A removable dust bin has two air mouths in its floor, each 48 x 12.7 mm with 2 mm corners. Each must seal against a matching mouth below it, with 1,000 Pa of suction inside.

The seal sits on a flat face, in a recess 53.6 x 18.3 mm with 4 mm corners. When the bin is home, 2.2 mm remain between that face and the bin's floor. The bin comes straight down by hand, every day, and only a light catch on the lid holds it there, so each seal may push up with 2 N at most. Mouldings vary by a few tenths of a millimetre. Fine dust gets everywhere. 120,000 a year, two in each machine.

A solid rubber ring would need more push than the catch allows, so the seal is soft semi-closed-cell EPDM foam, 3 mm thick. The 2.2 mm gap squeezes it by 0.8 mm, or 27%, which leaves something in hand when the gap grows by a few tenths.

The ring is 53.2 x 17.9 mm outside, which drops into the recess with 0.2 mm to spare on each side, and its hole matches the mouth. That makes a land 2.6 mm wide, with an area of 331 mm². The sheet is ordered to push back with 6 kPa at most when a gap 0.3 mm too small squeezes it to 1.9 mm: that is the 2 N allowed. If its push grows in step with the squeeze, a sheet at that limit gives about 4.4 kPa at 2.2 mm. It then pushes up with 1.4 N, and presses four times harder than the suction pulls.

That keeps the faces in touch, but the foam itself must also hold back the air. At 1,000 Pa an ordinary open-cell foam can leak roughly 1 l/s through each ring, out of the 4 l/s that the machine draws, however well it presses. In the EPDM foam most of the paths from cell to cell are shut, and the squeeze narrows the rest, so little air gets through.

The shape is flat with one hole, so it is cut from sheet on a steel-rule die. Adhesive holds it to the lower face, and the bin lifts off it cleanly.

The model, in build123d:

```python
"""Gasket."""

from build123d import *

MOUTH = (48, 12.7)
GASKET_LAND, GASKET_T = 2.6, 3  # semi-closed-cell EPDM foam, of 6 kPa at most when squeezed to 1.9: the two together then lift the bin with 4 N


def oblong(x0, x1, y0, y1, r=0):
    with BuildSketch() as sketch:
        with Locations(((x0 + x1) / 2, (y0 + y1) / 2)):
            RectangleRounded(x1 - x0, y1 - y0, r) if r else Rectangle(x1 - x0, y1 - y0)
    return sketch.face()


def centred(w, h, r=0, x=0, y=0):
    return oblong(x - w / 2, x + w / 2, y - h / 2, y + h / 2, r)


def gasket_plans():
    return centred(MOUTH[0] + 2 * GASKET_LAND, MOUTH[1] + 2 * GASKET_LAND, 4.2), centred(*MOUTH, 2)


outer, hole = gasket_plans()
with BuildPart() as gasket:
    with BuildSketch():
        add(outer)
        add(hole, mode=Mode.SUBTRACT)
    extrude(amount=GASKET_T)

result = gasket.part
```
